Inside the head of a service robot we need one piece that joins its plastic shells to the neck.

Datum: centre plane, y to the rear, z 0 at your part's underside. The neck offers a flat round seat, 70 mm across, centred at (0, 35). It has four M5 threads on a 30 mm radius, at 45 degrees to the axes, and a 44 mm cable passage.

The lower shell's posts reach up to z 0 at (±80, -110) and (±118, 50). The upper shell's posts come down to z 5 at (±180, -95). All are threaded M5. Two stick-on lamps, 9 mm in x and 30 mm in y, need a flat bed at (±194, 5). One cable crosses from the passage to the left lamp.

The shell leaves about 205 mm to each side. People lean on the head: allow 250 N down on one upper post, or 250 N forward. Dry inside. 300 a year.

The upper posts land at z 5 and the lower ones at z 0, so a flat plate 5 mm thick meets both without spacers. I laser cut it from aluminium 5052. Nothing is folded.

The load on an upper post shows whether that is thick enough. The post is 222 mm from the neck's centre, so 187 mm outside its seat, and 250 N gives 47 Nm. Even if only a strip as wide as the seat, 70 mm, carries it, a 5 mm plate sees 160 MPa against a yield of about 190. At 3 mm even a strip 150 mm wide would see 208 MPa, and the plate would bend for good. The corner still springs by 5 to 10 mm under that load, which I accept for a lean.

The outline runs just outside the posts and widens to 202 mm to bed the lamps. Its corners have 12 mm radii. All screw holes are 5.5 mm, which leaves an M5 screw 0.25 mm each way. Formed shells of this size are off by more than that, so their posts must be bonded in on a jig that copies this plate's holes. The 44 mm bore continues the cable passage, and two small holes beside it take a cable tie.

The model, in build123d:

```python
"""Head frame."""

import math
from build123d import *

NECK_Y = 35
NECK_TOP = 1040
PLATE = 4
SHEET = 3
THIN = 2
HEAD_T = 5
CHASSIS_Z = 180
TOWER_X = 197
TOWER_Y = (-152, 172)
LINER_Y = -211
CUT = Mode.SUBTRACT
UP, DOWN, FRONT, REAR, LEFT, RIGHT = (0, 0, 1), (0, 0, -1), (0, -1, 0), (0, 1, 0), (1, 0, 0), (-1, 0, 0)


def sin(angle):
    return math.sin(math.radians(angle))


def cos(angle):
    return math.cos(math.radians(angle))


def pair(*points):
    """The points and their mirror images across the robot's middle."""
    return [(side * p[0], *p[1:]) for side in (1, -1) for p in points]


def whole(*points):
    """A symmetric outline from its left half."""
    return [*points, *[(-x, y) for x, y in points[::-1] if x]]


def ring(radius, count, at=(0, 0), start=0):
    return [(at[0] + radius * cos(start + k * 360 / count), at[1] + radius * sin(start + k * 360 / count)) for k in range(count)]


def aim(at, way, across=None):
    return Location(Plane(at, x_dir=across, z_dir=way))


def flipped(v):
    return Vector(-v.X, v.Y, v.Z)


def both(*places):
    """The places on the left, then the same on the right."""
    return [*places, *[aim(flipped(p.origin), flipped(p.z_dir), flipped(p.x_dir)) for p in map(Plane, places)]]


def holes(plane, points, d, reach=1500):
    with Locations(plane), Locations(*points):
        Cylinder(d / 2, 2 * reach, mode=CUT)


def outline(plane, points, radius=0):
    with BuildSketch(plane) as sketch:
        turn = sum(a[0] * b[1] - a[1] * b[0] for a, b in zip(points, [*points[1:], points[0]]))
        Polygon(*(points if turn > 0 else points[::-1]), align=None)
        if radius:
            fillet(sketch.vertices(), radius)
    return sketch.sketch


HEAD_FRAME_Z = NECK_TOP + HEAD_T
HEAD_POSTS = pair((180, -95))
CHIN_POSTS = pair((80, -110), (118, 50))
NECK_BOLTS, NECK_BORE = ring(30, 4, start=45), 44
UNDER = CHASSIS_Z - PLATE
BULKHEAD_Y, LINER_TIE_Z, FLANK_TIE_Z = TOWER_Y[0] - SHEET, 229, 262
TIES = {  # bridges for cable ties, by piece: place on the sheet, its normal, the way of the bundle
    "Chassis": {"wheel": ((58, -112, UNDER), DOWN, REAR), "cowl": ((178, -192, CHASSIS_Z), UP, LEFT), "brake": ((112, 186, UNDER), DOWN, RIGHT)},
    "Upright": {**{name: ((TOWER_X - SHEET, y, FLANK_TIE_Z), RIGHT, FRONT) for name, y in (("nose", -135), ("front", -45), ("rear", 90))}, "back": ((174, TOWER_Y[1], 520), REAR, DOWN),
                **{name: ((TOWER_X - SHEET, y, FLANK_TIE_Z + 26), RIGHT, REAR) for name, y in (("lead", -110), ("tail", 120))},
                "top": ((TOWER_X - SHEET, 60, 836), RIGHT, FRONT), "slope": ((TOWER_X - SHEET, -75, 784), RIGHT, FRONT), "side": ((TOWER_X, -110, 740), LEFT, UP)},
    "Slot liner": {name: ((54 + 27 * k, LINER_Y + THIN, LINER_TIE_Z), REAR, DOWN) for k, name in enumerate(("valve", "brush", "motor", "loom"))},
    "Bulkhead": {"low": ((6, BULKHEAD_Y, 415), FRONT, DOWN), "high": ((6, BULKHEAD_Y, 490), FRONT, DOWN), "row": ((100, BULKHEAD_Y, 530), FRONT, RIGHT), "crest": ((34, BULKHEAD_Y, 698), FRONT, UP),
                 "data": ((-12, BULKHEAD_Y, 455), FRONT, DOWN), "inlet": ((-146, BULKHEAD_Y, 388), FRONT, (-1, 0, 0.7))},
    "Head frame": {"head": ((70, NECK_Y + 8, HEAD_FRAME_Z), UP, LEFT)}}


def tie_holes(piece, twin=False, shift=Pos()):
    for at, out, along in TIES[piece].values():
        for place in both(aim(at, out, along))[:1 + twin]:
            holes(shift * place, [(0, -5), (0, 5)], 4.8, 5)


with BuildPart() as frame:
    extrude(outline(Plane.XY, whole((100, -135), (195, -112), (202, 28), (135, 70), (50, 100)), 12), HEAD_T)
    holes(Plane.XY, HEAD_POSTS + CHIN_POSTS + [(x, y + NECK_Y) for x, y in NECK_BOLTS], 5.5)
    holes(Plane.XY, [(0, NECK_Y)], NECK_BORE)
    tie_holes("Head frame", shift=Pos(0, 0, -NECK_TOP))

result = frame.part
```
